A rover's left rear wheel carries free-turning rollers round its rim, held between two side plates. Design the plate, one piece for both sides. Datum: wheel axis and mid-plane (mm).

- 15 rollers, evenly spaced, their axes 66.7 from the wheel axis and at 45 degrees to it. The top roller points forward and inward. Each is a barrel, 18.6 thick in the middle and 15.8 at the ends of its 39 long tread, on a core 40.4 long, and needs a little end play.
- A shoulder screw, 4 in diameter and 45 long, passes both supports of each roller.
- Spacer between the plates: end faces 20.1 from the mid-plane, 36 spigot standing out 1.7, 6 mm dowel at 23.75 radius, six M5 bolts on a 47.5 circle, the first 30 degrees from the dowel.
- Nothing may reach the 76 rolling radius.
- Load through one roller support: 27 N once a turn, 162 N in a knock.
- 200 a year.

Fifteen slanted supports could be separate brackets, but one sheet with bent tabs keeps them in step. I use 1.9 mm 5052-H32, which bends to a radius of one thickness, cut by laser.

Each tab is bent 45 degrees, square to its roller. Facing tabs stand 41.2 mm apart, which gives 0.8 mm of end play, and with both thicknesses fills the screw's 45 mm. The 4.2 mm eyes sit in tabs that end at a radius of 73 mm, inside the rolling circle.

A 36.2 mm centre hole fits the spigot, and a 6.2 mm dowel hole sets the angle, so facing tabs line up.

The load acts 5.8 mm beside the sheet and, in the sheet's plane, about 11 mm beside the tooth's middle, so it bends the tooth both ways at its root, which is 8.9 mm wide at its narrowest. With 27 N that is about 42 MPa. A knock taken by one plate alone reaches about 250 MPa, 60 to 90 MPa above the yield of 5052-H32, so the tooth as drawn would stay bent. Before the plate is made, the sheet must change to zinc-plated steel, also 1.9 mm thick and bent to the same radius, with a yield of at least 340 MPa. The knock still needs a test. A half-round relief, 3.2 mm across, avoids a sharp corner there.

The part in CadQuery (millimetres):

```python
"""Mecanum plate left."""

import math
import cadquery as cq

THIN_T = 1.9
WHEEL_R = 76
ROLLERS = 15
ROLLER_D = 18.6
ROLLER_ANGLE = 45
MECANUM_W = 44
PIN_L = 45
TAB_HOLE = 4.2
TAB_R, TAB_IN, VALLEY_R = 4.5, 7, 58
TAB_RELIEF = 3.2  # a half-round relief at the root of each tab
WHEEL_PCD = 47.5
WHEEL_BOLTS = 6
WHEEL_HOLE = 5.3
SPIGOT_D = 36
DOWEL_D = 6
PLATE_PLAY = 0.2
ROLLER_R = WHEEL_R - ROLLER_D / 2
TAB_SPAN = PIN_L - 2 * THIN_T


def ring(radius, count, start=0):
    return [(radius * math.cos(a), radius * math.sin(a)) for a in (math.radians(start + 360 * k / count) for k in range(count))]


def turn(point, k):
    """The point, turned on by k rollers."""
    x, y = point
    a = math.radians(360 * k / ROLLERS)
    return (x * math.cos(a) - y * math.sin(a), x * math.sin(a) + y * math.cos(a))


WHEEL_HOLES = ring(WHEEL_PCD / 2, WHEEL_BOLTS, 180 / WHEEL_BOLTS)
DOWEL_HOLE = [(WHEEL_PCD / 2, 0)]


def mecanum_plate():
    """Side plate of the left wheel: a toothed disc with a tab for each roller, bent toward the wheel's middle.

    z = 0 is the plate's outer face; the wheel's mid-plane lies at z = 22.
    """
    tilt = math.radians(90 - ROLLER_ANGLE)
    eye_y, eye_z = TAB_SPAN / 2 * math.sin(tilt), MECANUM_W / 2 - TAB_SPAN / 2 * math.cos(tilt)
    eye = cq.Plane(origin=(ROLLER_R, eye_y, eye_z), xDir=(1, 0, 0), normal=(0, -math.sin(tilt), math.cos(tilt)))
    setback = THIN_T * math.tan(tilt / 2)
    leg = (eye_z - THIN_T) / math.sin(tilt) - setback
    root = eye_y - (eye_z - THIN_T) / math.tan(tilt) - setback
    inner, outer = ROLLER_R - TAB_IN, ROLLER_R + TAB_R

    bend = (
        cq.Workplane("XZ", origin=(0, root, 0))
        .moveTo(inner, 0)
        .lineTo(outer, 0)
        .lineTo(outer, THIN_T)
        .lineTo(inner, THIN_T)
        .close()
        .revolve(math.degrees(tilt), (0, 2 * THIN_T), (1, 2 * THIN_T))
    )
    tab = (
        cq.Workplane(eye)
        .moveTo(-TAB_R, 0)
        .threePointArc((0, TAB_R), (TAB_R, 0))
        .lineTo(TAB_R, -leg)
        .lineTo(-TAB_IN, -leg)
        .close()
        .moveTo(0, 0)
        .circle(TAB_HOLE / 2)
        .extrude(-THIN_T)
        .union(bend)
    )

    valley = (VALLEY_R, -3.5)
    relief_mid = (inner - TAB_RELIEF / 2, root - TAB_RELIEF / 2)
    relief_end = (inner - TAB_RELIEF, root)
    outline = cq.Workplane("XY").moveTo(*valley)
    for k in range(ROLLERS):
        outline = (
            outline.lineTo(*turn((outer, 3), k))
            .lineTo(*turn((outer, root), k))
            .lineTo(*turn((inner, root), k))
            .threePointArc(turn(relief_mid, k), turn(relief_end, k))
            .lineTo(*turn(valley, k + 1))
        )
    plate = outline.close()
    for places, diameter in (([(0, 0)], SPIGOT_D + PLATE_PLAY), (DOWEL_HOLE, DOWEL_D + PLATE_PLAY), (WHEEL_HOLES, WHEEL_HOLE)):
        plate = plate.pushPoints(places).circle(diameter / 2)
    plate = plate.extrude(THIN_T)

    for k in range(ROLLERS):
        plate = plate.union(tab.rotate((0, 0, 0), (0, 0, 1), 360 * k / ROLLERS))
    return plate


result = mecanum_plate()
```
